Please design the clamp plate that holds a hand plane's blade down. It must come off and go back by hand, without turning its screw.

The datum is the cutting edge and the blade's upper face. A cap iron, 50 mm wide, covers the blade. Its top is 3 mm above the face, rising to 3.5 mm at 18 mm from the edge, where your plate should press. The holding screw stands at 62.5 mm, with a 6 mm shank and an 11 mm head whose underside is 11.8 mm above the face.

At the upper end you carry a cam lever. Its tongue is 5.7 mm wide and turns on a 3 mm dowel pin, 18 mm long, at 111.5 mm and 10 mm above the face. A leaf spring for the cam is riveted under your plate at 80 mm by a 2 mm grooved pin, 5 mm long. The screw holds 500 N. The part is on show and handled daily. 1,500 a year.

It is a beam, held at the screw and loaded at both ends. The nose gets 500 × 49 / 93.5 = 260 N and the cam the rest. At the screw this bends the plate to about 60 MPa. I use ductile iron, which casts well and doesn't snap like grey iron.

A keyhole lets it off by hand. A 12.5 mm eye drops over the screw's head, then the plate slides 10.5 mm until the 6.4 mm slot meets the shank. The seat under the head runs level into the eye, so the cam still shuts if the plate is slightly short of home.

The nose presses on a flat land 4 mm long. Behind it the underside rises at 2.2°, clear of the cap iron. A 6 mm fork takes the cam, and its pin goes into a blind hole, so one cheek stays unbroken.

It is sand cast with 2° of draft and a sunk panel, then milled, drilled and polished.

CAD program (CadQuery, mm):

```python
"""Lever cap."""

import math

import cadquery as cq

WIDTH = 63
IRON_T = 3
IRON_RISE = 0.5
CAP_NOSE, CAP_LAND, CAP_END, CAP_TOP, CAP_TILT, CAP_DRAFT, CAP_EDGE_R = 16, 20, 120.5, 14, 2.2, 2, 0.8
CAP_FOOT = IRON_T + IRON_RISE
CAP_UNDERSIDE = cq.Location((CAP_LAND, 0, CAP_FOOT), (0, -CAP_TILT, 0))
CAP_PLAN = [(CAP_NOSE, 22.6, 1.5), (53.7, 22.6, 1.5), (68, 11.8, 42), (CAP_END - 3.5, 10.7, 1.5), (CAP_END, 0, 18)]
CAP_CROWN = [(CAP_NOSE - 2, 5.8), (38, 11, 60), (95, CAP_TOP, 200), (CAP_END + 2, CAP_TOP)]
PANEL_AT, PANEL_FLOOR, PANEL_TILT, PANEL_L, PANEL_W = 33, 8.6, 12, 10.5, 38
CAP_SCREW_AT = 62.5
KEY_D = 12.5
KEY_AT = 52
KEY_W = 6.4
CAP_SEAT, CAP_SEAT_D = 11.8, 11.6  # the head's seat runs level into the eye, so the cam also shuts on a cap that is short of home
FORK_W, FORK_FROM = 6, 107.3
FORK_SAW_D, FORK_UNDERCUT = 50, 41
LEAF_T = 0.5
LEAF_RIVET_AT = 80
LEAF_RIVET_D = 2
LEAF_RIVET_BORE = 5.5
PIN_HOLE_D = 2.99
CAM_PIN_Y, CAM_PIN_DEPTH = 10.5, 19  # the pin goes into a blind hole from the far cheek
CAM_AT = 111.5
CAM_RISE = 6.5
CAM_Z = IRON_T + LEAF_T + CAM_RISE


def mirrored(half):
    """The whole of an outline that is symmetric about its x axis."""
    return [(x, -y, *radius) for x, y, *radius in half if y] + half[::-1]


def outline(plane, corners):
    """A closed outline of (x, y) or (x, y, radius) corners, drawn on a workplane."""
    sketch = plane
    for i, (x, y, *radius) in enumerate(corners):
        corner, r = cq.Vector(x, y), sum(radius)
        start = end = corner
        if r:
            back = (cq.Vector(*corners[i - 1][:2]) - corner).normalized()
            ahead = (cq.Vector(*corners[(i + 1) % len(corners)][:2]) - corner).normalized()
            half = back.getAngle(ahead) / 2
            start = corner + back * (r / math.tan(half))
            end = corner + ahead * (r / math.tan(half))
            middle = corner + (back + ahead).normalized() * (r / math.sin(half) - r)
        sketch = sketch.lineTo(start.x, start.y) if i else sketch.moveTo(start.x, start.y)
        if r:
            sketch = sketch.threePointArc((middle.x, middle.y), (end.x, end.y))
    return sketch.close()


def drilled(at, d, depth):
    """A drilled hole with its point, going down along -z of its location."""
    profile = [(0, 2), (d / 2, 2), (d / 2, -depth), (0, -depth - 0.3 * d)]
    return cq.Workplane("XZ").polyline(profile).close().revolve(360, (0, 0), (0, 1)).val().moved(at)


LEAF_RIVET = CAP_UNDERSIDE * cq.Location((LEAF_RIVET_AT - CAP_LAND, 0, 0), (180, 0, 0))


def lever_cap_casting():
    underside = cq.Workplane(cq.Plane(CAP_UNDERSIDE * cq.Location((-CAP_LAND, 0, 0))))
    crown = outline(
        cq.Workplane("XZ"), [(CAP_CROWN[0][0], 0), *CAP_CROWN, (CAP_CROWN[-1][0], 0)]
    ).extrude(WIDTH / 2, both=True)
    panel = (
        cq.Workplane(cq.Plane(cq.Location((PANEL_AT, 0, PANEL_FLOOR), (0, -PANEL_TILT, 0))))
        .placeSketch(cq.Sketch().rect(PANEL_L, PANEL_W).vertices().fillet(1))
        .extrude(2, taper=-15)
    )
    return (
        outline(underside, mirrored(CAP_PLAN))
        .extrude(CAP_TOP, taper=CAP_DRAFT)
        .intersect(crown)
        # the rim of the crown, without the seams that run across it
        .faces().filter(lambda f: f.normalAt().z > 0.9)
        .edges("(not |Y) or <X")
        .fillet(CAP_EDGE_R)
        .cut(panel)
    )


def slot(z, width):
    """The screw's way from the eye to its seat."""
    return (
        cq.Workplane("XY", origin=((KEY_AT + CAP_SCREW_AT) / 2, 0, z))
        .slot2D(CAP_SCREW_AT - KEY_AT + width, width)
        .extrude(CAP_TOP)
    )


def keyhole():
    return cq.Workplane("XY", origin=(KEY_AT, 0, 0)).circle(KEY_D / 2).extrude(CAP_TOP).union(slot(0, KEY_W))


FORK_SAW = (
    FORK_FROM + FORK_SAW_D / 2 * math.cos(math.radians(FORK_UNDERCUT)),
    CAP_TOP - FORK_SAW_D / 2 * math.sin(math.radians(FORK_UNDERCUT)),
)
fork = cq.Workplane("XZ").moveTo(*FORK_SAW).circle(FORK_SAW_D / 2).extrude(FORK_W / 2, both=True)

cap = (
    lever_cap_casting()
    .cut(cq.Workplane("XY").box(2 * CAP_END, WIDTH, CAP_FOOT, centered=(True, True, False)))
    .cut(keyhole())
    .cut(slot(CAP_SEAT, CAP_SEAT_D))
    .cut(fork)
    .cut(drilled(cq.Location((CAM_AT, CAM_PIN_Y, CAM_Z), (-90, 0, 0)), PIN_HOLE_D, CAM_PIN_DEPTH))
    .cut(drilled(LEAF_RIVET, LEAF_RIVET_D, LEAF_RIVET_BORE))
)

result = cap
```
